- Joins a robot's forearm rod to the actuator that pitches its wrist.
- Datum: pitch axis and the actuator's mounting face; x forward, y up, z away from the wrist.
- Rod: 12 mm, along x at y = 9, z = 20, ending at x = −46. A 4 mm cross hole, 8 mm from its end, runs along z.
- Actuator: its 43 mm motor passes through the face. Six 3.4 mm holes lie on a 49 mm circle, first at 45°. Four take its own M3 screws from the wrist's side. Those at 225° and 285° take M3 screws from behind, into a separate stop.
- The wrist moves at z below 0: keep clear. It also swings past the face: at −90° its link passes over the plate, and the tip's axis stands at z = 38. Pitched up beyond 30°, or with the tip turned beyond 45°, it could strike the bracket in a full swing, so the controller narrows the swing to suit.
- Loads: 8 N m of pitch torque; up to 4.2 N m twisting the rod, when the wrist is pitched 90°.
- An M3 thread for an accelerometer is wanted underneath.
- One a year.

The rod and the actuator sit side by side, so the bracket is a plate with a clamp block on its back, milled from one piece of 6061-T6 to keep the arm's end light.

The plate is 8 mm thick. Round the 43 mm bore it has a 28 mm radius, which leaves a rim 6.5 mm wide for the M3 holes: four tapped, two clear.

The block grips the rod over 44 mm, 3.7 diameters. A 1.6 mm slit and two M4 screws close it. The clamp takes the load, and a 4 mm cross pin sets the angle. At the rod's surface 4.2 N m is 4.2/0.006 = 700 N.

The pin's hole is 24 mm deep and stops short of the mounting face. A 5 mm hole from that side lets the pin be driven out again.

Nothing stands past the mounting face, where the wrist moves. Behind the face, the bracket is in the way of a full swing at steep pitch, and only the controller's limits prevent a blow: if the outline grows, they must be set anew. The accelerometer's thread is in the lower edge.

The model, in build123d:

```python
"""Wrist bracket. The mounting face is at z = 50 here, so z is 50 more than in the brief; x and y are the same."""

import math
from build123d import *

FORE_OFFSET = 70
PITCH_DROP = 9
SLIP = 0.02
LEAD = 0.5
PITCHES = {2.5: 0.45, 3: 0.5, 4: 0.7, 5: 0.8, 6: 1, 8: 1.25, 10: 1.5, 16: 2}
TAP_DRILLS = {2.5: 2.05, 3: 2.5, 4: 3.3, 5: 4.2, 6: 5, 8: 6.8, 10: 8.5, 16: 14}
CLEAR = {2.5: 2.9, 3: 3.4, 4: 4.5, 5: 5.5, 6: 6.6, 8: 9, 10: 11, 16: 18}
SEATS = {2.5: 5, 3: 6, 4: 8, 5: 9.5, 6: 11, 8: 14}


def circle(d, count, start=0):
    """Points evenly spaced on a pitch circle."""
    return [polar(d / 2, start + 360 * k / count) for k in range(count)]


def polar(r, angle):
    return r * math.cos(math.radians(angle)), r * math.sin(math.radians(angle))


LUG_R = 8
SLIT_W = 1.6
FORE_D = 12
FORE_PIN = 4
CLAMP_T = 20
PIN_IN = 8
BRACKET_Z, BRACKET_T, BRACKET_R, BRACKET_BACK, BRACKET_FRONT, BRACKET_UNDER, BRACKET_OVER = 50, 8, 28, 90, 46, 26, 19
JAW_UNDER, JAW_SCREWS, KNOCK_OUT = 9, [(-82, -3), (-66, -3)], 5
PITCH_MOTOR = 43
PITCH_SCREWS = circle(49, 6, 45)
PITCH_FIXINGS, PITCH_STOP_SCREWS = PITCH_SCREWS[:3] + PITCH_SCREWS[5:], PITCH_SCREWS[3:5]
MARKER_X = -42
FROM_TOP = (Align.CENTER, Align.CENTER, Align.MAX)


def above(points, z):
    """Places on a face that looks up."""
    return [Pos(x, y, z) for x, y in points]


def below(points, z):
    """Places on a face that looks down."""
    return [Pos(x, y, z) * Rot(180, 0, 0) for x, y in points]


def facing(points, normal):
    """Places on a face that looks along normal."""
    return [Plane(point, z_dir=normal).location for point in points]


def holes(places, d, depth):
    with Locations(*places):
        Cylinder(d / 2, depth, align=FROM_TOP, mode=Mode.SUBTRACT)


def screw_holes(places, m, depth, sink=0):
    """Clearance holes, counterbored by sink."""
    holes(places, CLEAR[m], depth)
    if sink:
        holes(places, SEATS[m], sink)


def tapped(places, m, depth):
    """Blind threads, drilled three pitches deeper."""
    holes(places, m, depth)
    holes(places, TAP_DRILLS[m], depth + 3 * PITCHES[m])


def pilot_drill(d):
    """The drill that goes ahead of a reamer."""
    return round(d, 1) - (0.2 if d < 13 else 0.5)


def reamed(places, d, depth, blind=False):
    """Reamed or bored holes with a lead-in; a blind one is drilled 1 deeper."""
    holes(places, d, depth)
    with Locations(*places):
        Cone(d / 2 - LEAD, d / 2 + LEAD, 2 * LEAD, align=FROM_TOP, mode=Mode.SUBTRACT)
    if blind:
        holes(places, pilot_drill(d), depth + 1)


JAW_TOP, BRACKET_FACE = FORE_OFFSET + CLAMP_T / 2, BRACKET_Z + BRACKET_T
BRACKET_PIN = (-BRACKET_FRONT - PIN_IN, PITCH_DROP)
MARKER = facing([(MARKER_X, -BRACKET_UNDER, BRACKET_Z + BRACKET_T / 2)], (0, -1, 0))

with BuildPart() as part:
    with BuildSketch(Plane.XY.offset(BRACKET_Z)) as plate:
        with Locations((-BRACKET_BACK, -BRACKET_UNDER)):
            Rectangle(BRACKET_BACK, BRACKET_UNDER + BRACKET_OVER, align=Align.MIN)
        Circle(BRACKET_R)
        fillet([v for v in plate.vertices() if -BRACKET_R < v.X < -1], LUG_R)
        fillet(plate.vertices().group_by(Axis.X)[0], 2)
    extrude(amount=BRACKET_T)
    with BuildSketch(Plane.XY.offset(BRACKET_FACE)):
        with Locations((-BRACKET_BACK, -JAW_UNDER)):
            RectangleRounded(BRACKET_BACK - BRACKET_FRONT, JAW_UNDER + BRACKET_OVER, 2, align=Align.MIN)
    extrude(amount=JAW_TOP - BRACKET_FACE)
    reamed(below([(0, 0)], BRACKET_Z), PITCH_MOTOR, BRACKET_T)
    holes(above(PITCH_FIXINGS, BRACKET_FACE), 3, BRACKET_T)  # M3
    screw_holes(above(PITCH_STOP_SCREWS, BRACKET_FACE), 3, BRACKET_T)
    tapped(MARKER, 3, 7)  # for a marker or an accelerometer
    reamed(facing([(-BRACKET_BACK, PITCH_DROP, FORE_OFFSET)], (-1, 0, 0)), FORE_D + SLIP, BRACKET_BACK - BRACKET_FRONT)
    with Locations((-BRACKET_BACK, -JAW_UNDER, FORE_OFFSET)):
        Box(BRACKET_BACK - BRACKET_FRONT, JAW_UNDER + PITCH_DROP, SLIT_W, align=(Align.MIN, Align.MIN, Align.CENTER), mode=Mode.SUBTRACT)
    screw_holes(above(JAW_SCREWS, JAW_TOP), 4, CLAMP_T / 2)
    tapped(above(JAW_SCREWS, FORE_OFFSET), 4, 12)
    reamed(above([BRACKET_PIN], JAW_TOP), FORE_PIN + SLIP, CLAMP_T + 4)
    holes(below([BRACKET_PIN], BRACKET_Z), KNOCK_OUT, JAW_TOP - CLAMP_T - 4 - BRACKET_Z)  # to drive the pin out

result = part.part
```
